Please design the upright for a gantry robot's frame. Heights are from the floor. It stands on a foot plate whose top is at 20 mm and carries a head plate, 300 mm wide, whose underside is at 2,356 mm. Four gussets, 500 mm high, meet its sides at the foot. An 80 mm square brace meets one side, down to 370 mm below the head plate.

An arm may be added later on one face: six M10 screws, in three columns 60 mm apart and two rows 170 mm apart, centred at 2,165 mm. They enter a tapped plate inside the upright, 170 mm wide, 210 mm high and 10 mm thick.

Load is 5.5 kN down and 1,250 N sideways at the top, in any direction. Keep the sway under 1.5 mm, taking the foot as fixed. Dry hall; 60 a year.

Sway decides the section, and it can come from any side, so I use square tube: 200 mm with 5 mm walls, in S235. As a cantilever 2,336 mm long it moves 1,250 × 2,336³/(3 × 210,000 × 24.7 × 10⁶) = 1.0 mm. A 150 mm tube with the same wall would move 2.5 mm. Bending stress is 1,250 × 2,336/247,000 = 12 MPa, so strength isn't the issue and mild steel that welds easily will do.

The bore is 190 mm, which lets the 170 mm tapped plate in with 10 mm on each side.

The tube is sawn square at both ends, 2,336 mm long, to stand between foot and head plate. Six 11 mm holes clear the M10 screws. They go through one wall only, so the opposite face stays whole. The threads are in the inner plate, since a 5 mm wall would give an M10 little more than three turns.

CAD program (CadQuery, mm):

```python
"""Column tube."""

import cadquery as cq


def row(pitch, count):
    return [(i - (count - 1) / 2) * pitch for i in range(count)]


CLEARANCE = {4: 4.5, 5: 5.5, 6: 6.6, 8: 9, 10: 11, 12: 13.5, 16: 18}
BEAM, BEAM_WALL = 200, 5  # columns, runways and bridge
HALF = BEAM / 2
RUNWAY_TOP = 2590
PLATE_T = 20
FACING = 3  # milled off the frame's joint faces after welding
HEAD_T = PLATE_T - FACING
CAP_Z = RUNWAY_TOP - BEAM - 2 * HEAD_T
ARM_Z = 2165
ARM_SCREWS = [(x, y) for x in row(60, 3) for y in row(170, 2)]

width = BEAM
height = BEAM
wall = BEAM_WALL
length = CAP_Z - PLATE_T

tube = (
    cq.Workplane("XY", origin=(0, 0, PLATE_T))
    .rect(width, height)
    .extrude(length)
    .edges("|Z")
    .fillet(2 * wall)
    .faces("|Z")
    .shell(-wall)
)

holes = (
    cq.Workplane("XZ", origin=(0, -HALF, ARM_Z))
    .pushPoints(ARM_SCREWS)
    .circle(CLEARANCE[10] / 2)
    .extrude(-BEAM_WALL)
)

result = tube.cut(holes)
```
